Needed: a closure for the front bearing of a feed screw, at the open end of a machining slide. It keeps chips and coolant off the bearing. Distances run from the housing's front face, on the screw's axis.

- Housing bore: 47 mm
- Bearing: outer face 10 mm inside the bore; it must stay free to move 2 mm outward as the screw warms
- Screw end: 20 mm across, reaching to 5 mm inside the face, turning at up to 2,500 rpm
- Circlip in front of the bearing, with lugs reaching 14 mm from the axis
- Housing threads: four M8, 12 deep, on a 62 mm circle
- No thrust reaches this part
- Nothing may catch chips or a sleeve on the outside
- One per slide, 150 slides a year

With no thrust to carry, this is a plain round part. It is turned from C45 in two chuckings, drilled, counterbored and blackened.

An 8 mm spigot enters the housing's bore. The bearing's face lies 10 mm in, so exactly the 2 mm of movement remains. At 46.96 across, the spigot centres the cover and leaves only a narrow gap for dirt.

The screw's end and the circlip turn inside, so the cover is hollowed 38 across and 12 deep from the spigot's end. The circlip's lugs sweep a 28 mm circle and run well clear. The screw keeps 9 mm in front of its end, or 7 when the bearing has moved fully out.

The flange is 82 across and 20 thick. Counterbores 9 deep hide the M8 heads, and the outer edge is broken by 1 mm, so the outside stays smooth.

CAD program (FreeCAD, mm):

```python
"""Front cover. z = 0 bears on the housing."""

from math import cos, radians, sin
import FreeCAD as App
import Part
from FreeCAD import Vector

CLEARANCE = {3: 3.4, 4: 4.5, 5: 5.5, 6: 6.6, 8: 9, 10: 11, 12: 13.5}
COUNTERBORE = {8: 14, 10: 18, 12: 20}
LEAD_IN = 0.5
PILOT_PLAY = 0.04  # off the diameter of a spigot
BASE_L = 560
BEARING_D = 47
FRONT_W = 14
FRONT_X = 556
FLOAT = 2
HOUSING_T = 20
COVER_D = 82
COVER_T = 20
COVER_PCD = 62
COVER_EDGE = 1
CAP_SINK = 9
COVER_SPIGOT = BASE_L + HOUSING_T - FRONT_X - FRONT_W - FLOAT
COVER_HOLLOW, COVER_HOLLOW_L = 38, 12


def four_on(pcd, start=0):
    """Four places on a bolt circle."""
    return [(pcd / 2 * cos(radians(start + 90 * k)), pcd / 2 * sin(radians(start + 90 * k))) for k in range(4)]


def bore(d, depth, top):
    return Part.makeCylinder(d / 2, depth, top, Vector(0, 0, -1))


def counterbored(size, sink, depth, top):
    return bore(COUNTERBORE[size], sink, top).fuse(bore(CLEARANCE[size], depth, top))


def turned(profile):
    """Revolves (diameter, z) corners about z."""
    points = [Vector(d / 2, 0, z) for d, z in profile]
    section = Part.Face(Part.makePolygon(points + points[:1]))
    return section.revolve(Vector(0, 0, 0), Vector(0, 0, 1), 360)


pilot, floor = BEARING_D - PILOT_PLAY, COVER_HOLLOW_L - COVER_SPIGOT
cover = turned([(0, floor), (COVER_HOLLOW, floor), (COVER_HOLLOW, -COVER_SPIGOT), (pilot - 2 * LEAD_IN, -COVER_SPIGOT), (pilot, LEAD_IN - COVER_SPIGOT),
                (pilot, 0), (COVER_D, 0), (COVER_D, COVER_T - COVER_EDGE), (COVER_D - 2 * COVER_EDGE, COVER_T), (0, COVER_T)])
for x, y in four_on(COVER_PCD):
    cover = cover.cut(counterbored(8, CAP_SINK, COVER_T, Vector(x, y, COVER_T)))

result = cover
Part.show(result)
```
